- Magnetises the short-circuit release of a breaker and carries its full 80 A.
- Must not trip at 512 A, must at 768 A. The armature has 19 mm2 of face and a 2.8 mm gap; its spring holds it with 4.0 N, and tripping takes 6.4 N.
- Datum: the coil's axis.
- Inside: a plastic tube, 7.1 mm outside.
- Outside: a steel yoke with its legs 14.9 mm apart and its roof 7.2 mm above the axis; case walls 7.4 mm to each side.
- Connections: two copper pads, 8 mm wide, both 7.1 mm below the axis. Their facing ends are 8.0 mm apart, centred between the legs. Brazed.
- Heat is scarce to lose in this case: keep the coil under 1.5 W.
- 300,000 a year.

The trip band fixes the turns. Pull is 1.26e-6 x (N x I)² x 19e-6 / (2 x 0.0028²). Three turns give 3.6 N at 512 A and 8.1 N at 768 A, on the right sides of 4.0 and 6.4 N. Two turns give only 3.6 N at 768 A and would not trip.

Round wire wastes the room, so I use enamelled rectangular copper, 3.1 mm along the axis and 3.45 mm radially, 10.5 mm2. Wound on a mandrel at 3.7 mm pitch, it is 14.2 mm long and 14.2 mm across, with a 7.3 mm bore for the tube. These sizes are over bare copper. Enamel adds about 0.05 mm a side, which still clears the yoke's roof by 0.05 mm and leaves the 7.1 mm tube 0.1 mm of clearance in the bore. Wire of 3.5 mm radially would leave the tube none: its bore of 7.2 mm comes down to 7.1 mm with the enamel. A fourth turn of this wire would need at least 15.5 mm between legs 14.9 mm apart.

The wire is about 110 mm long: 0.181 milliohm at 20 °C, or 1.16 W at 80 A. Hot copper resists more: at 90 °C the coil gives off 1.48 W, just under the 1.5 W allowed, and it reaches 1.5 W at about 95 °C.

Both ends finish at the bottom of the coil and run on straight for 4 mm, in opposite directions. Stripped of enamel, they lie flat on the pads for brazing.

The part in build123d (millimetres):

```python
"""Coil, drawn standing on end: its axis is z, its bottom with the pads is toward +X, and z = 0 is the middle of the first tail."""

from build123d import *

WIRE_EDGE = 0.5
COIL_WIRE = (3.1, 3.45)  # bare; with 0.05 of enamel a side, the bore clears the tube by 0.1
COIL_R = 5.375
COIL_PITCH = 3.7
COIL_TURNS = 3
COIL_TAIL = 4

with BuildPart() as coil:
    with BuildSketch(Plane.XZ) as wire, Locations((COIL_R, 0)):
        RectangleRounded(*COIL_WIRE[::-1], WIRE_EDGE)
    sweep(path=Edge.make_helix(COIL_PITCH, COIL_PITCH * COIL_TURNS, COIL_R), is_frenet=True)
    for end, way in ((0, -1), (COIL_PITCH * COIL_TURNS, 1)):
        extrude(Pos(Z=end) * wire.sketch, COIL_TAIL, dir=(0, way, 0))

result = coil.part
```
